Design the plate that joins the steering joint of a sprayer's drawbar to its roll joint. Its rear face stands 65 mm ahead of the vertical steering axis, which is the datum. Two horizontal webs, 10 mm thick and 144 mm wide, meet that face with their outer sides 92 mm apart. From the middle of the plate a roll pin with a 65 mm root points forward, and two 25 mm pegs that limit the roll stand 80 mm either side of it. The plate swings between forks 120 mm apart. At full lock its rear face lands on an upright bar, 100 mm off centre. The pull is 15 kN; a side force of 5 kN at the hitch, 430 mm ahead, puts 21.5 kN on that bar. Forty a year.

The pull is the easy case. The pin's root edge is at 32.5 mm and the webs' inner faces are at 36 mm, so the force crosses almost directly.

The steering stop sizes the plate. It acts 28 mm outside the webs' edge: 21.5 kN x 28 mm = 602 N m. There the peg hole leaves about 80 mm of a 100 mm height, and at 20 mm thick that section has 5,300 mm³, so 113 MPa. S355 takes this with a factor of three.

I make it 224 mm wide, which leaves 12 mm beyond the contact line, and 100 mm high, which clears each fork by 10 mm. The outline with its 20 mm corners and all three holes come off the laser in one cut. The middle hole is 65.2 mm, so that the pin's root slips in for welding, and the peg holes are 25.2 mm for the same reason: at 25 mm they would leave the 25 mm pegs no play.

CAD program (FreeCAD, mm):

```python
"""Knuckle plate, drawn flat: x across the machine, y up, z rearward. The origin is the plate's middle, 75 mm ahead of the steering axis."""

import FreeCAD as App
import Part
from FreeCAD import Vector

SIDES = {-1: "left", 1: "right"}
WELD_GAP = 0.2
KNUCKLE = (224, 100, 20)
ROLL_ROOT_D = 65
ROLL_STOP_R = 80
STOP_D = 25


half, high, thickness = KNUCKLE[0] / 2, KNUCKLE[1] / 2, KNUCKLE[2]

plate = Part.makeBox(*KNUCKLE, Vector(-half, -high, -thickness / 2))
corners = [e for e in plate.Edges if abs(e.CenterOfMass.z) < 1e-6]
plate = plate.makeFillet(20, corners)

holes = [(0, 0, ROLL_ROOT_D + WELD_GAP)] + [(s * ROLL_STOP_R, 0, STOP_D + WELD_GAP) for s in SIDES]
for x, y, d in holes:
    plate = plate.cut(Part.makeCylinder(d / 2, thickness + 2, Vector(x, y, -thickness / 2 - 1)))

result = plate
Part.show(result)
```
